A laser scanner is to look out from the tail end of a rover's right-hand rail, and it needs a seat and protection from knocks. It is 46 mm square and 26 high, with four M3 threads on a 28 mm square in its base. It must see freely to the side and rear, and at least a strip straight ahead.

Zero is the middle of the rail's end face, with x forward along the rail. The rail is 20 mm square with slots that take M5 nuts: in its outer face at x = 20 and 48, and on top at x = 65. A block under the rail, flush with its outer face, has M5 threads at x = 20 and 48, 22 mm below the rail's middle. The left-hand pod will be its mirror image, and there the scanner's 3.5 mm lead and its plug, 12.5 mm across, have to pass the guard. Allow 100 N pressing down on the guard's free end. Forty a year, in sand and dew.

Seat, guard and fixing plate meet at odd angles with hollows between them, so the pod is one piece of sintered PA12, dyed black.

The scanner stands just behind the rail's end, on a 4 mm floor stiffened by a skirt beneath. From there nothing on the pod blocks the side or the rear. The guard rises ahead of it and reaches back over its top with 2 mm to spare.

Two cheeks, each 6 mm thick and 28 mm apart, carry that roof. With 100 N at the end of the 35 mm overhang, the cheeks alone see 3.5 N m on 648 mm³, or 5.4 MPa. Between them a window lets the scanner look ahead. Each cheek still hides about 20 degrees, which is the price of the guard. The floor between the cheeks lies 3 mm below the window's sills, so without an outlet dew and sand would stay in it. A 5 mm hole drains it at x = 36, 20 mm outward from the rail's middle, where it clears plate and cheek by 1.5 mm each.

A 6 mm plate on the rail's outer face takes four screws in rail and block, and a toe on top takes the fifth, so the pod can't tip. A 16 x 13 mm tunnel and a notch in the inner cheek come from the left-hand pod, where they pass the plug and hold the lead.

The part in CadQuery (millimetres):

```python
"""Right pod."""

import math

import cadquery as cq

PRINT_WALL = 2.5
CLEAR = {2.5: 2.9, 3: 3.4, 4: 4.5, 5: 5.5}  # clearance holes
WASHER = {4: (9, 4.3, 0.8), 5: (10, 5.3, 1)}  # ISO 7089: outside, bore, thickness
RAIL = 20
RAIL_X = (-205, 240)
POD_SCREWS, POD_SCREW_DROP, POD_PLATE_T = (-185, -157), 22, 6
POD_FOOT, POD_FOOT_H = 52, 26
POD_GUARD = [(10, 10), (10, 38), (-25, 38), (-25, 56), (34, 56), (65, 20), (65, 10)]  # from the middle of the rail's tail end
POD_GUARD_W, POD_CHEEK, POD_SEAT_T, SCANNER_AT = 40, 6, 4, (-26, 10)
POD_THROAT_R, POD_TOE, POD_TOE_X = 10, (55, 72), 65
POD_LEAD_Z, POD_TUNNEL = 47, (16, 13)  # a scanner's plug passes straight through the guard
POD_EXIT, POD_NOTCH = (36, 38), 5  # and its lead is then laid into the inner cheek
POD_WINDOW = (16, 31)  # the scanner looks ahead between the cheeks
POD_DRAIN, POD_DRAIN_D = (36, 20), 5  # the floor lies below the window's sills; the hole passes between plate and outer cheek
SCANNER_HOLES = 28


def make_left_pod():
    """The origin is the middle of the rail's tail end."""
    half, top, middle = RAIL / 2, max(z for x, z in POD_GUARD), SCANNER_AT[1]
    nose, plate, wall = max(x for x, z in POD_GUARD), -POD_SCREW_DROP - 7, PRINT_WALL + 0.5

    throat_x, throat_z = POD_GUARD[1]
    pod = (
        cq.Workplane("XZ", origin=(0, middle + POD_GUARD_W / 2, 0))
        .polyline(POD_GUARD)
        .close()
        .extrude(POD_GUARD_W)
        .edges(cq.selectors.NearestToPointSelector((throat_x, middle, throat_z)))
        .fillet(POD_THROAT_R)
        .edges("|Y")
        .filter(lambda e: (round(e.Center().x), round(e.Center().z)) in POD_GUARD)
        .fillet(3)
    )

    # hollow between two cheeks, open along the slope
    gap = POD_GUARD_W - 2 * POD_CHEEK
    hollow = (
        cq.Workplane("XZ", origin=(0, middle + gap / 2, 0))
        .polyline(POD_GUARD)
        .close()
        .offset2D(-wall, "intersection")
        .extrude(gap)
        .polyline([(32, top - 9), (42, top), (nose + 4, 25), (nose - 10, 19)])
        .close()
        .extrude(gap)
        .moveTo(0, POD_WINDOW[0])
        .rect(nose + 4, POD_WINDOW[1] - POD_WINDOW[0], centered=False)
        .extrude(gap)
    )
    pod = pod.cut(hollow)

    # saddle on the rail
    saddle = cq.Workplane("XY", origin=(-2, middle, half)).box(
        nose - 2, POD_GUARD_W, wall, centered=(False, True, False)
    )
    pod = pod.union(saddle)

    # lets dew and sand out
    drain = cq.Workplane("XY", origin=(*POD_DRAIN, half)).circle(POD_DRAIN_D / 2).extrude(wall)
    pod = pod.cut(drain)

    # screwed into the rail's top groove
    toe = (
        cq.Workplane("XY", origin=(sum(POD_TOE) / 2, 0, half))
        .rect(POD_TOE[1] - POD_TOE[0], RAIL)
        .extrude(POD_PLATE_T)
        .edges("|Z and >X")
        .fillet(6)
    )
    pod = (
        pod.union(toe)
        .copyWorkplane(cq.Workplane("XY", origin=(0, 0, top)))
        .pushPoints([(POD_TOE_X, 0)])
        .cboreHole(CLEAR[5], WASHER[5][0] + 1, top - half - POD_PLATE_T)
    )

    # plate on the rail's outer face
    cheek = (
        cq.Workplane("XZ", origin=(0, half, 0))
        .polyline([(-2, half), (-2, plate), (nose - 7, plate), (nose - 7, half)])
        .close()
        .pushPoints([(x - RAIL_X[0], z) for x in POD_SCREWS for z in (0, -POD_SCREW_DROP)])
        .circle(CLEAR[5] / 2)
        .extrude(-POD_PLATE_T)
        .edges("|Y and <Z")
        .fillet(6)
    )
    pod = pod.union(cheek)

    # the scanner's seat, a cup that opens downward
    foot = (
        cq.Workplane("XY", origin=(*SCANNER_AT, half))
        .rect(POD_FOOT, POD_FOOT)
        .extrude(-POD_FOOT_H)
        .edges("|Z and <X")
        .fillet(16)
        .faces("<Z")
        .shell(-POD_SEAT_T)
        .rarray(SCANNER_HOLES, SCANNER_HOLES, 2, 2)
        .circle(CLEAR[3] / 2)
        .cutBlind(-POD_SEAT_T)
    )

    # the plate runs on through the cup as a rib
    rib = cq.Workplane("XY", origin=(SCANNER_AT[0], half, half - POD_FOOT_H)).box(
        POD_FOOT - POD_SEAT_T, POD_PLATE_T, POD_FOOT_H, centered=(True, False, False)
    )
    pod = pod.union(foot).union(rib)

    tunnel = (
        cq.Workplane("XY", origin=(0, middle, POD_LEAD_Z))
        .box(2 * nose, *POD_TUNNEL)
        .edges("|X")
        .fillet(4)
    )
    notch = (
        cq.Workplane("XZ", origin=(POD_EXIT[0] + 10, middle, POD_EXIT[1] + 8))
        .slot2D(2 * math.hypot(10, 8) + POD_NOTCH, POD_NOTCH, math.degrees(math.atan2(8, 10)))
        .extrude(POD_GUARD_W)
    )
    return pod.cut(tunnel).cut(notch)


result = make_left_pod().mirror("XZ")
```
